Job: tie the two legs of a small biped together at the lower rear, and steady the far end of the servo that tilts them.

Interfaces, from the link's middle:
- Legs at 13 mm to either side, each turning on a fixed M3 screw with a 5.6 mm head.
- A 3 mm steel pin at the middle, in line with the servo's output. It enters from behind and reaches 2.5 mm into the link.
- All three joints turn by 15° each way.
- A post 0.5 mm behind the link carries the pin.

Load: up to 6 N from the pin, along the link, when the servo stalls.

Dry classroom use, without lubrication. 50 a year, and the cost of the joints matters.

With 6 N and 15° of slow movement, bearings or bushes would be wasted money. The link turns directly on the screws and the pin, in plain holes.

Those holes decide how it is made. The outline is laser cut from 3 mm acrylic, but the three holes are drilled to 3.1 mm, for a round and even bore with 0.1 mm of play. A 0.3 mm lead-in on one face helps the pin in. The pin's 2.5 mm reach stays within the sheet's thickness.

The bar is 34 × 8 mm with 3 mm corners. Beside the middle hole 4.9 mm of height remains, so the pull there is 6 / (4.9 × 3) = 0.4 MPa. Each end keeps about 2.4 mm of material beyond the pivot hole.

The part in FreeCAD (millimetres):

```python
"""Rear link. The lower rear link. Its middle hole carries the hip servo's far end, in line with the output"""

import FreeCAD as App
import Part
from FreeCAD import Vector

THIN = 3
PIVOT_HOLE = 3.1  # drilled: runs on an M3 screw or a 3 mm pin
LEAD_IN = 0.3  # chamfer on the drilled holes
LEG_PITCH = 26
LINK_L, LINK_H, LINK_R = 34, 8, 3
Y_LEFT, Y_RIGHT = -LEG_PITCH / 2, LEG_PITCH / 2
END_PIVOTS = [(y, 0) for y in (Y_LEFT, Y_RIGHT)]
REAR_PIVOTS = [*END_PIVOTS, (0, 0)]  # the middle one is for the pin in the post behind
pivots = REAR_PIVOTS

part = Part.makeBox(LINK_L, LINK_H, THIN, Vector(-LINK_L / 2, -LINK_H / 2, 0))
corners = [e for e in part.Edges if e.BoundBox.ZLength > THIN / 2]
part = part.makeFillet(LINK_R, corners)

for x, y in pivots:
    part = part.cut(Part.makeCylinder(PIVOT_HOLE / 2, THIN, Vector(x, y, 0)))
    part = part.cut(
        Part.makeCone(PIVOT_HOLE / 2, PIVOT_HOLE / 2 + LEAD_IN, LEAD_IN, Vector(x, y, THIN - LEAD_IN))
    )

result = part
Part.show(result)
```
